- Carries the caution text on the body of a panel receptacle, for the fitter to read before wiring.
- Datum: flange front; depths run back.
- Surface: a moulded nylon sleeve, 56.3 mm across at depth 17, tapering 0.6° a side toward the rear.
- Screwdriver windows begin at depth 36.5 and must stay open.
- The labelled body must still pass a 57.2 mm panel hole.
- Ends must not overlap, as a step could catch on the hole.
- Dry rooms, -40 to 75 °C.
- 50,000 a year, applied last.

The hole leaves 0.45 mm a side over the sleeve, and a printed PET film of 0.1 mm uses little of it. Adhesive holds it, and a steel-rule die cuts its plain outline.

The band starts at depth 17. At 19.5 mm wide it would stop exactly where the windows begin and leave no room for error along the sleeve: placed 0.5 mm too far back, it would cover 0.5 mm of the windows. The band is therefore 18 mm wide, so that it ends at depth 35 and leaves 1.5 mm. It wraps 340°, about 167 mm of film. The 20° left open is a gap of nearly 10 mm, which absorbs errors in placing and keeps the ends from overlapping. Film this thin bends round the sleeve but does not stretch to its taper: a straight strip, started square, would run about 5 mm toward the flange by its far end. The die must therefore cut the band as a shallow arc, with the front edge outermost at a radius of 2.69 m, a rise of 1.3 mm over its length.

CAD program (FreeCAD, mm):

```python
"""Label, drawn as wound but without the sleeve's taper. Its front edge, at depth 17, lies on z = 0; the rear is toward -Z."""

import FreeCAD as App
import Part
from FreeCAD import Vector
from math import cos, radians, sin, tan

DRAFT = 0.6
SLOPE = tan(radians(DRAFT))
FLANGE_T = 2
SLEEVE_D = 56.6
WINDOW_FRONT = 36.5
LABEL_FRONT, LABEL_T, LABEL_WRAP = 17, 0.1, 340  # front edge, thickness, and degrees round the sleeve
WINDOW_GAP = 1.5  # from the rear edge to the windows, for errors in placing


def sleeve_r(depth):
    return SLEEVE_D / 2 - (depth - FLANGE_T) * SLOPE


def sector(inner, outer, first, last):
    """A piece of a ring."""

    def polar(r, angle):
        return Vector(r * cos(radians(angle)), r * sin(radians(angle)), 0)

    middle = (first + last) / 2
    edges = [
        Part.Arc(polar(outer, first), polar(outer, middle), polar(outer, last)).toShape(),
        Part.LineSegment(polar(outer, last), polar(inner, last)).toShape(),
        Part.Arc(polar(inner, last), polar(inner, middle), polar(inner, first)).toShape(),
        Part.LineSegment(polar(inner, first), polar(outer, first)).toShape(),
    ]
    return Part.Face(Part.Wire(edges))


LABEL_R = sleeve_r(LABEL_FRONT)

label = sector(LABEL_R, LABEL_R + LABEL_T, -LABEL_WRAP / 2, LABEL_WRAP / 2).extrude(
    Vector(0, 0, LABEL_FRONT + WINDOW_GAP - WINDOW_FRONT)
)

result = label
Part.show(result)
```
